Nine loose snap domes lie on a keyboard's circuit board and would fall out when the board is turned over. This part keeps them in place without pressing on them.

- Each dome is 8 mm across and 0.06 mm thick, and its crown rises 0.25 mm in a shallow curve.
- The domes lie in 8.2 mm pockets of a film 0.25 mm thick, adhesive on its upper face.
- Centres, from the board's middle and up from the panel's lower edge: four at s 22.3, from x -65.2 at a pitch of 12; five at s 26.5, from x -11 at a pitch of 19.
- From above, a rubber peg presses each crown. Its tip is 2 mm across and widens to 4 mm over the first millimetre, then steps to 6 mm. It moves about 0.7 mm.
- A display's edge lies at s 34.

A second film on top of the pockets does this, with a hole over each dome that is smaller than the dome but larger than the peg's end. I die cut it from plain 0.25 mm polyester; the film below already has the adhesive.

The hole's size is the only delicate choice. At 5 mm the film laps 1.5 mm over each dome's rim. The dome's top at that radius is 0.06 + 0.25 x (1 - (2.5 / 4)²) = 0.21 mm above the board, so 0.04 mm of play remains under the film and the dome can snap freely. With a 4 mm hole the play would be almost nothing. The peg's tapered end passes the hole, and its 6 mm step stays above the film at full travel.

The outline is 152 x 18.5 mm, centred at s 24.4. That leaves about 3 mm of film outside the pockets along both long edges, and the upper edge stays 0.35 mm below the display.

CAD program (FreeCAD, mm):

```python
"""Dome keeper. It laps over the domes, and lets the pegs through"""

import FreeCAD as App
import Part
from FreeCAD import Vector

FILM = 0.25
DIGIT_KEYS = [(-65.2 + 12 * i, 22.3) for i in range(4)]
MODE_KEYS = [(-11 + 19 * i, 26.5) for i in range(5)]
KEYS = DIGIT_KEYS + MODE_KEYS
DOME_FILM = (152, 18.5)
DOME_FILM_S = 24.4
PEG_HOLE = 5
hole = PEG_HOLE

length, width = DOME_FILM
film = Part.makeBox(length, width, FILM, Vector(-length / 2, DOME_FILM_S - width / 2, 0))
corners = [e for e in film.Edges if abs(e.Length - FILM) < 1e-6]
film = film.makeFillet(1, corners)
film = film.cut([Part.makeCylinder(hole / 2, FILM, Vector(x, s, 0)) for x, s in KEYS])

result = film
Part.show(result)
```
